- One of two rails under a drone's tail into which a battery plate slides from the rear. Positions are from the front post's axis.
- It hangs from two 8 mm posts with M4 threads, at 0 and 176 mm rearward.
- The plate is 2 mm thick and runs 7 mm below the posts' ends. Its edge lies 6.4 mm inboard of their axes, and its front 4 mm ahead of the front post when home.
- Ears on the plate stop against the guide's rear end, at 200 mm.
- A spring latch, M8 × 1 with 15 mm of thread, enters from outside at 152 mm. The same piece must serve either side.
- Load: 60 N in a hard landing.
- Grit, spray; several changes an hour.
- 400 a year.

The plate slides in dirt many times a day, so I choose acetal, which needs no grease. At 400 a year it is milled from plate.

The guide is 14 mm high and 208 mm long. Its groove is 2.5 mm high for the 2 mm plate and 6 mm deep, which holds 5.6 mm of the plate's edge. Over the last 18 mm it flares to 12 mm, so the plate is found by feel.

At the latch the guide is 21.5 mm wide. That leaves 15.5 mm behind the groove for the 15 mm thread. The front post gets the same width; between them the guide narrows to 11 mm to save weight. With all 60 N midway between the posts, bending is 2.6 N m and the stress about 7 MPa, far below acetal's strength.

The latch's hole is on mid-height, so the piece can be turned over for the other side.

The part in FreeCAD (millimetres):

```python
"""Tray guide. x runs outward from the battery plate's centre line and y rearward; the front post's axis is at x = 100, y = 84, and z = 0 is the guide's mid-height."""

import math

import FreeCAD as App
import Part
from FreeCAD import Vector

CLEAR = {3: 3.4, 4: 4.5, 5: 5.5, 6: 6.6}
POST_X = 100
POST_Y = (84, 260)
GUIDE_X, GUIDE_Y, GUIDE_H, GROOVE_X, GROOVE_H, GROOVE_Y = (88, 109.5), (76, 284), 14, 94, 2.5, 80
GUIDE_WAIST, GUIDE_BOSS, GUIDE_MOUTH = 99, 8, (18, 12)  # the groove flares over this length to this height
LATCH_Y = 236


def outline(points):
    """A polygon of (x, y) or (x, y, corner radius)."""
    vectors = [Vector(p[0], p[1], 0) for p in points]
    corners = []
    for i, p in enumerate(points):
        corner = vectors[i]
        if len(p) == 2:
            corners.append([corner])
            continue
        back = (vectors[i - 1] - corner).normalize()
        ahead = (vectors[(i + 1) % len(vectors)] - corner).normalize()
        half = back.getAngle(ahead) / 2
        setback = p[2] / math.tan(half)
        middle = corner + (back + ahead).normalize() * (p[2] / math.sin(half) - p[2])
        corners.append([corner + back * setback, middle, corner + ahead * setback])
    edges = []
    for i, corner in enumerate(corners):
        edges.append(Part.LineSegment(corners[i - 1][-1], corner[0]).toShape())
        if len(corner) == 3:
            edges.append(Part.Arc(*corner).toShape())
    return Part.Face(Part.Wire(edges))


def guide_plan():
    """Slim between the boss for the front post and that for the latch and the rear one."""
    (x0, x1), (y0, y1), slope = GUIDE_X, GUIDE_Y, GUIDE_X[1] - GUIDE_WAIST
    front, rear = POST_Y[0] + GUIDE_BOSS, LATCH_Y - 2 * GUIDE_BOSS
    return outline([(x0, y0), (x1, y0, 4), (x1, front, 6), (GUIDE_WAIST, front + slope, 8), (GUIDE_WAIST, rear - slope, 8), (x1, rear, 6), (x1, y1, 4), (x0, y1)])


def groove_profile():
    """Round at the front end and flared at the rear one."""
    x, r, mouth = GUIDE_X[0], GROOVE_H / 2, GUIDE_MOUTH[1] / 2
    front, flare, rear = GROOVE_Y - 1, GUIDE_Y[1] - GUIDE_MOUTH[0], GUIDE_Y[1]
    sides = Part.makePolygon([Vector(x, y, z) for y, z in [(front, -r), (flare, -r), (rear, -mouth), (rear, mouth), (flare, r), (front, r)]])
    end = Part.Arc(Vector(x, front, r), Vector(x, front - r, 0), Vector(x, front, -r)).toShape()
    return Part.Face(Part.Wire(sides.Edges + [end]))


guide = guide_plan().translated(Vector(0, 0, -GUIDE_H / 2)).extrude(Vector(0, 0, GUIDE_H))
guide = guide.cut(groove_profile().extrude(Vector(GROOVE_X - GUIDE_X[0], 0, 0)))
for y in POST_Y:
    guide = guide.cut(Part.makeCylinder(CLEAR[4] / 2, GUIDE_H + 2, Vector(POST_X, y, -GUIDE_H / 2 - 1)))
guide = guide.cut(Part.makeCylinder(4, GUIDE_X[1] - GUIDE_X[0] + 2, Vector(GUIDE_X[0] - 1, LATCH_Y, 0), Vector(1, 0, 0)))

result = guide.removeSplitter()
Part.show(result)
```
